Where a quadcopter's arm enters the body, a 6061 aluminium tube of 46 x 1.2 mm ends between the two upright cheeks of a 5052 aluminium channel, and this part must keep the tube's mouth round and the cheeks apart while 34 N m of bending passes through. Measured from the tube's axis, the cheeks' inner faces are 22.6 mm to each side and flare outward from 5 mm below the axis, and a sloping plate closes the channel 31 mm below it. The arm's power and signal leads pass 11 mm below the axis in a rubber grommet made for a 13 mm hole in 1.2 mm sheet; the place is dry but vibrates in flight, and 1,200 are needed a year.

The part works in its own plane, so a flat plate across the mouth is enough. I laser-cut it from 1.21 mm 5052-H32, which welds to both neighbours and suits the grommet's groove.

The top is a 46 mm circle, the same as the tube, so a seam can follow the edge. Below the axis it becomes a 45.1 mm wide rectangle. That leaves 0.05 mm at each cheek: it drops in, and the gap is small enough to weld. The foot ends 27 mm below the axis, about 4 mm above the sloping plate, with its corners rounded to 2 mm.

The grommet's 13 mm hole is 11 mm below the axis. A 20 mm window above it takes out 1 g and leaves 4 mm of metal at the rim and 3.5 mm between the holes.

The model, in CadQuery:

```python
"""Bulkhead. Welded across the spar's mouth and between the web's cheeks, it keeps both in shape; the arm's leads pass its grommet."""

import cadquery as cq

SHEET = 1.21
SPAR_D = 46
WEB_HALF = 22.6
WELD_PLAY = 0.05
BULKHEAD_FOOT, BULKHEAD_WINDOW, LEAD_Z = -27, (9, 20), -11
LEAD_HOLE_D = 13

foot = (
    cq.Workplane("XY", origin=(0, BULKHEAD_FOOT, 0))
    .box(2 * (WEB_HALF - WELD_PLAY), -BULKHEAD_FOOT, SHEET, centered=(True, False, False))
    .edges("|Z and <Y")
    .fillet(2)
)
bulkhead = cq.Workplane("XY").circle(SPAR_D / 2).extrude(SHEET).union(foot)
for z, d in (BULKHEAD_WINDOW, (LEAD_Z, LEAD_HOLE_D)):
    bulkhead = bulkhead.cut(cq.Workplane("XY").moveTo(0, z).circle(d / 2).extrude(SHEET))

result = bulkhead
```
